This axle joins a robot vacuum's drive wheel to the last gear of its gearbox. Measure along it from the gear case's back face, positive toward the gears.

It turns in two sintered bushes with 6 mm bores, from −7 to −3 and from −1.8 to 2.2 mm. The plastic wheel's hub begins at −7.2 mm and runs on to −16; the tyre's middle is at −9.7. The plastic gear may grip it anywhere between 3 and 11.5 mm, and the case's cover closes the room at 11.8. Both bores will be made to suit your ends. The wheel must come off for service; the axle must not creep out of the bushes toward the wheel.

Torque is 0.18 N m, at most 0.5. A drop off a door strip puts 82 N on the tyre. Floors are damp. Speed is 82 rpm. Yearly need: 400,000.

Damp floors call for stainless steel, and 303 is the grade that turns freely. The axle is 25.5 mm long, turned from bar, and its journal is ground to 5.95 mm for the 6 mm bushes.

Plastic hubs would slip on a round shaft, so each end has two milled flats, 4.4 mm apart. The wheel's flats are 6.9 mm long and the gear's 8.3 mm. An M3 thread in the wheel's end takes a screw that holds the wheel and lets it come off.

A groove from 2.3 to 3.1 mm, just past the bush on the gears' side, takes an E-clip that stops the axle creeping toward the wheel. At 4 mm across it is the weakest place in torsion: 16 × 500 N mm / (π × 4³) = 40 MPa. The drop bends the axle most inside the bush next to the wheel, where 82 N × 4.7 mm gives about 19 MPa. Both are low for this steel. Chamfers of 0.3 mm lead the ends in.

The part in build123d (millimetres):

```python
"""Axle."""

import functools
import math
from build123d import *

DEEP_DRAFT = 0.6
AXLE_D = 5.95
AXLE_FLAT = 2.2
AXLE_Z = (-14.1, 11.4)
HUB_Z = -7.2
AXLE_CHAMFER, AXLE_GEAR_Z, AXLE_HOLE = 0.3, 3.1, (3, 2.5, 8, 10)  # thread, drill and their depths
AXLE_GROOVE = (2.3, AXLE_GEAR_Z, 4)  # for an E-clip DIN 6799 4


def outline(*corners):
    """A polygon; a corner's third number is its radius."""
    with BuildSketch(mode=Mode.PRIVATE) as sketch:
        Polygon(*[corner[:2] for corner in corners], align=None)
        for x, y, radius in (corner for corner in corners if len(corner) > 2 and corner[2]):
            fillet(sketch.vertices().sort_by_distance((x, y, 0))[0], radius)
    return sketch.sketch


def rect(x0, x1, y0, y1, radius=0):
    return outline((x0, y0, radius), (x1, y0, radius), (x1, y1, radius), (x0, y1, radius))


def discs(diameter, *places):
    with BuildSketch(mode=Mode.PRIVATE) as sketch:
        with Locations(*[tuple(place[:2]) for place in places or [(0, 0)]]):
            Circle(diameter / 2)
    return sketch.sketch


def turned(sketch, *angles):
    return [Rot(0, 0, angle) * sketch for angle in angles]


def prism(sketches, start, end, draft=0, axis="z", mode=Mode.PRIVATE):
    """Extrudes from start to end on an axis, narrowing by the draft. Sketches are in (x, y), (y, z) or (x, z)."""
    plane, sign = {"x": (Plane.YZ, 1), "y": (Plane.XZ, -1), "z": (Plane.XY, 1)}[axis]
    way = plane.z_dir * math.copysign(1, sign * (end - start))
    faces = [plane.offset(sign * start).location * face for sketch in (sketches if isinstance(sketches, list) else [sketches]) for face in sketch.faces()]
    faces = [face if face.normal_at().dot(way) > 0 else -face for face in faces]
    return extrude([Face(face.outer_wire(), face.inner_wires()) if draft else face for face in faces], abs(end - start), way, taper=draft, mode=mode)


pad = functools.partial(prism, mode=Mode.ADD)
pocket = functools.partial(prism, mode=Mode.SUBTRACT)


def spin(*corners, at=(0, 0), mode=Mode.ADD):
    """Revolves a profile of (radius, z) about the upright axis through at."""
    return revolve(Pos(*at) * (Plane.XZ.location * outline(*corners).face()), Axis((*at, 0), (0, 0, 1)), mode=mode)


def lean(height, draft=DEEP_DRAFT):
    return height * math.tan(math.radians(draft))


(z0, z1), (thread, drill, tapped_to, drilled_to) = AXLE_Z, AXLE_HOLE
with BuildPart() as axle:
    pad(discs(AXLE_D), z0, z1)
    chamfer(axle.edges().filter_by(GeomType.CIRCLE), AXLE_CHAMFER)
    for start, end in ((z0, HUB_Z), (AXLE_GEAR_Z, z1)):
        pocket(turned(rect(-4, 4, AXLE_FLAT, 4), 0, 180), start, end)
    pocket(discs(AXLE_D + 1) - discs(AXLE_GROOVE[2]), *AXLE_GROOVE[:2])
    pocket(discs(thread), z0, z0 + tapped_to)  # M3
    spin((0, z0), (drill / 2, z0), (drill / 2, z0 + drilled_to), (0, z0 + drilled_to + lean(drill / 2, 31)), mode=Mode.SUBTRACT)

result = axle.part
```
